Design the fixed magnetic core of a two-pole, 50 Hz, 2.2 kW motor.
- Frame: aluminium, bore 140 mm, with a 137 mm shoulder at one end of the seat. The core must stay tight up to 110 °C.
- Rotor: 79.2 mm across, 105 mm long; radial gap 0.3 to 0.5 mm.
- Winding: 24 coil sides, each of 48 turns of 1.06 mm wire, fed in through the slot openings; 0.25 mm liners; copper at most half the slot.
- Flux: 5.4 mWb a pole, at no more than about 1.6 T in the steel.
- Yearly need: 4,000.

Stamped electrical steel keeps eddy losses down. The sheets interlock into a 105 mm stack, which is ground to size and impregnated.

The outside is 140.2 mm, shrunk into the heated frame. By 110 °C aluminium outgrows steel by about 0.13 mm over this diameter, so some of the 0.2 mm grip remains. The 80 mm bore gives a 0.4 mm gap.

Each slot is 13 mm deep and widens from 6.6 to 10 mm. That keeps the teeth parallel at 4.2 mm, so none of their length saturates first. Its copper, 42 mm², fills about 40%. The 2.5 mm mouth lets the wires through. Behind the slots, 16 mm of yoke carries half the pole flux: 2.7 mWb over 16 × 105 mm is 1.6 T.

CAD program (FreeCAD, mm):

```python
"""Stator core."""

import FreeCAD as App
import Part
from FreeCAD import Vector

STATOR_D = 140
STATOR_BORE = 80
STATOR_GRIP = 0.2
CORE_L = 105
SLOTS = 24
SLOT_TOP, SLOT_FLOOR, SLOT_MOUTH = (1, 3.3, 1.5), (14, 5, 3), 2.5  # depth under the bore, half width, corner radius


def slot():
    """A stator slot with its mouth, from the bore outward along y."""
    bore_r = STATOR_BORE / 2
    top, top_half, top_radius = SLOT_TOP
    floor, floor_half, floor_radius = SLOT_FLOOR
    points = [
        Vector(0, bore_r + top, -top_half),
        Vector(0, bore_r + floor, -floor_half),
        Vector(0, bore_r + floor, floor_half),
        Vector(0, bore_r + top, top_half),
    ]
    shape = Part.Face(Part.makePolygon(points + points[:1])).extrude(Vector(CORE_L, 0, 0))

    # Round the lengthwise edges at the top, then those at the floor
    middle = bore_r + (top + floor) / 2
    edges = [e for e in shape.Edges if e.BoundBox.XLength > CORE_L / 2 and e.CenterOfMass.y < middle]
    shape = shape.makeFillet(top_radius, edges)
    edges = [e for e in shape.Edges
             if e.BoundBox.XLength > CORE_L / 2 and e.CenterOfMass.y > bore_r + floor - 0.01
             and abs(e.CenterOfMass.z) > floor_half - 0.01]
    shape = shape.makeFillet(floor_radius, edges)

    mouth = Part.makeBox(CORE_L, 4, SLOT_MOUTH, Vector(0, bore_r - 2, -SLOT_MOUTH / 2))
    return shape.fuse(mouth)


axis = Vector(1, 0, 0)
core = Part.makeCylinder((STATOR_D + STATOR_GRIP) / 2, CORE_L, Vector(0, 0, 0), axis)
bore = Part.makeCylinder(STATOR_BORE / 2, CORE_L, Vector(0, 0, 0), axis)
one_slot = slot()
slots = [one_slot.rotated(Vector(0, 0, 0), axis, i * 360 / SLOTS) for i in range(SLOTS)]
core = core.cut(bore).cut(slots)

result = core.removeSplitter()
Part.show(result)
```
